- Keeps knocks and falling dust off a sensor and switches behind a gearbox.
- Datum: the gearbox's middle plane and the shaft's centre line, at the base plate's top.
- Contents: from 82 to 144 mm outward, 36 mm to each side of the centre line, 134 mm high.
- Base plate: two M6 threads 122 mm outward, at 55 mm toward the motor and 71 mm away from it.
- A 5 mm cable leaves along the base plate close to the gearbox, to the left on half the drives and to the right on the others.
- A moving deck passes overhead, so stay below 175 mm.
- It comes off for service with the gearbox in place. No load but a knock.
- 360 a year, indoors.

The gearbox already screens one side, so the back can stay open: a front, a top and two sides make the box. They are folded from one laser-cut blank of 1.5 mm DC01, a soft steel that takes tight folds, and then powder coated.

The box is 100 mm wide, 160 high and 66 deep. It surrounds the contents and stays 15 mm under the height limit. Its open back and bottom let it lift straight off the bracket and sensor.

At the bottom of each side a foot, 26 mm wide, folds outward with a 6.6 mm hole. The screws are then outside the box and can be reached from above.

Both sides have a notch of 24 x 16 mm at the rear, so the same cover suits a cable leaving either way. The front stops 0.5 mm above the base plate, so that the feet seat first.

The model, in FreeCAD:

```python
"""Sensor cover. Open toward the gearbox. Its front lies at x = 0 and its feet on z = 0.
In place, x = 0 is 148 mm outward from the gearbox's middle plane, and y = 0 is 8 mm from the shaft's centre line, away from the motor."""

import math

import FreeCAD as App
import Part
from FreeCAD import Vector

BOTH = (1, -1)
CLEARANCE = {2: 2.4, 3: 3.4, 4: 4.5, 6: 6.6, 8: 9, 10: 11}
HOOD_W = 100
HOOD_H = 160
HOOD_DEPTH = 66
HOOD_GAP = 0.5
THIN = 1.5
HOOD_TAB_W, HOOD_TAB_L, HOOD_TAB_AT, HOOD_SCREW, NOTCH_W, NOTCH_H = 26, 22, 26, 63, 24, 16


def flange(root, out, up, width, height, t, closed=True):
    """A square bend of inner radius t with its wall. root: the middle of the bend's start, on the outer face.
    A closed wall runs on past the bend's ends, to leave a gap of 0.3 at a box's corners."""
    root, out, up = Vector(*root), Vector(*out), Vector(*up)
    across = out.cross(up)

    def at(a, b):
        return root + out * a + up * b

    def extrude_both(wire, length):
        face = Part.Face(wire)
        face.translate(across * (-length / 2))
        return face.extrude(across * length)

    def arc_middle(radius):
        return at(radius * math.sqrt(0.5), 2 * t - radius * math.sqrt(0.5))

    section = Part.Wire([
        Part.Arc(at(0, 0), arc_middle(2 * t), at(2 * t, 2 * t)).toShape(),
        Part.LineSegment(at(2 * t, 2 * t), at(t, 2 * t)).toShape(),
        Part.Arc(at(t, 2 * t), arc_middle(t), at(0, t)).toShape(),
        Part.LineSegment(at(0, t), at(0, 0)).toShape(),
    ])
    wall = Part.makePolygon([at(t, 2 * t), at(2 * t, 2 * t), at(2 * t, height), at(t, height), at(t, 2 * t)])
    return extrude_both(section, width).fuse(extrude_both(wall, wall_width(width, t, closed)))


def wall_width(width, t, closed=True):
    return width + 2 * (t - 0.2) * closed


bend = 2 * THIN
front = Part.makeBox(THIN, HOOD_W - 2 * bend, HOOD_H - bend - HOOD_GAP, Vector(-THIN, bend - HOOD_W / 2, HOOD_GAP))
added = [flange((0, 0, HOOD_H - bend), (0, 0, 1), (-1, 0, 0), HOOD_W - 2 * bend, HOOD_DEPTH, THIN)]
removed = []
for side in BOTH:
    added.append(flange((0, side * (HOOD_W / 2 - bend), HOOD_H / 2), (0, side, 0), (-1, 0, 0), HOOD_H - 2 * bend, HOOD_DEPTH, THIN, closed=False))
    corner_h = wall_width(0, THIN)
    added.append(Part.makeBox(
        HOOD_DEPTH - bend, THIN, corner_h,
        Vector(-HOOD_DEPTH, side * (HOOD_W - THIN) / 2 - THIN / 2, HOOD_H - bend - corner_h / 2),
    ))  # closes the corner under the top
    added.append(flange((-HOOD_TAB_AT, side * (HOOD_W / 2 - THIN), bend), (0, 0, -1), (0, side, 0), HOOD_TAB_W, HOOD_TAB_L + THIN, THIN, closed=False))
    removed.append(Part.makeCylinder(CLEARANCE[6] / 2, THIN, Vector(-HOOD_TAB_AT, side * HOOD_SCREW, 0)))
removed.append(Part.makeBox(NOTCH_W, HOOD_W, NOTCH_H, Vector(-HOOD_DEPTH, -HOOD_W / 2, 0)))  # the cable's way out, for either hand

result = front.multiFuse(added).cut(removed).removeSplitter()
Part.show(result)
```
